We need a seal between a printed box and its lid, to keep arena dust and rain splashes off electronics. Take the middle of the box's 80 x 76 mm outline, with corners cut 3 mm, as datum.

The seal lies in a rebate that starts 1.2 mm inside that outline and ends at the wall's inner face, 3 mm inside it. At each corner it can also rest on a post that reaches 11.4 mm in from both sides, with an inner corner radius of 5 mm. The closed gap is 1 mm.

A boss of 5.4 mm on the lid comes down on each post, at ±33.6 and ±31.6 mm, and must touch the plastic. A raised pad on the lid fills the opening to within 0.3 mm of walls and posts.

The lid is taken off now and then. Yearly need: 300.

Printed faces aren't flat enough for a hard seal, so this is closed-cell EPDM foam. At 1.5 mm thick it is squeezed by a third in the 1 mm gap, which takes up the unevenness under four small screws.

It is one frame, 77 x 73 mm outside, laser-cut from sheet, which needs no cutting die. Along the walls it is 1.5 mm wide: flush with the wall's inner face and 0.3 mm clear of the rebate's outer edge, so that it drops in.

At the corners it widens to cover the whole post, with a 6 mm hole for the boss. The foam so closes round each screw, and water that creeps down a thread stays outside the seal. The hole clears the boss by 0.3 mm all round, and the lid screw clamps plastic, not foam.

CAD program (FreeCAD, mm):

```python
"""Gasket. It covers the rebate and the corner posts, so that it closes round each lid screw."""

import math

import FreeCAD as App
import Part
from FreeCAD import Vector

BOX_DEPTH = 80
BOX_LENGTH = 76
BOX_CHAMFER = 3
WALL = 3
MID_Y, MID_Z = BOX_DEPTH / 2, BOX_LENGTH / 2
GASKET_T = 1.5
GASKET_WIDTH = 1.5
LID_SCREW_INSET, CORNER_POST_R = 6.4, 5
GASKET_HOLE_D = 6


def lid_screw_places():
    return [(y, z) for y in (LID_SCREW_INSET, BOX_DEPTH - LID_SCREW_INSET) for z in (LID_SCREW_INSET, BOX_LENGTH - LID_SCREW_INSET)]


def box_outline(inset):
    """The box's section, drawn in by inset, about its middle."""
    x, y = MID_Y - inset, MID_Z - inset
    c = BOX_CHAMFER - inset * (2 - math.sqrt(2))
    points = [
        (x, c - y), (x, y - c), (x - c, y), (c - x, y),
        (-x, y - c), (-x, c - y), (c - x, -y), (x - c, -y),
    ]
    return Part.Face(Part.makePolygon([Vector(px, py, 0) for px, py in points + points[:1]]))


def inside_posts(gap):
    """The box's opening, between its walls and corner posts, drawn in by gap, about its middle."""
    span = 2 * (LID_SCREW_INSET + CORNER_POST_R + gap)
    opening = box_outline(WALL + gap).extrude(Vector(0, 0, GASKET_T))
    post = Part.makeBox(span, span, GASKET_T, Vector(-span / 2, -span / 2, 0))
    upright = [e for e in post.Edges if e.BoundBox.ZLength > GASKET_T / 2]
    post = post.makeFillet(CORNER_POST_R + gap, upright)
    posts = [post.translated(Vector(x, y, 0)) for x in (-MID_Y, MID_Y) for y in (-MID_Z, MID_Z)]
    return opening.cut(posts)


gasket = box_outline(WALL - GASKET_WIDTH).extrude(Vector(0, 0, GASKET_T))
gasket = gasket.cut(inside_posts(0))
holes = [
    Part.makeCylinder(GASKET_HOLE_D / 2, GASKET_T + 2, Vector(y - MID_Y, z - MID_Z, -1))
    for y, z in lid_screw_places()
]
gasket = gasket.cut(holes)

result = gasket
Part.show(result)
```
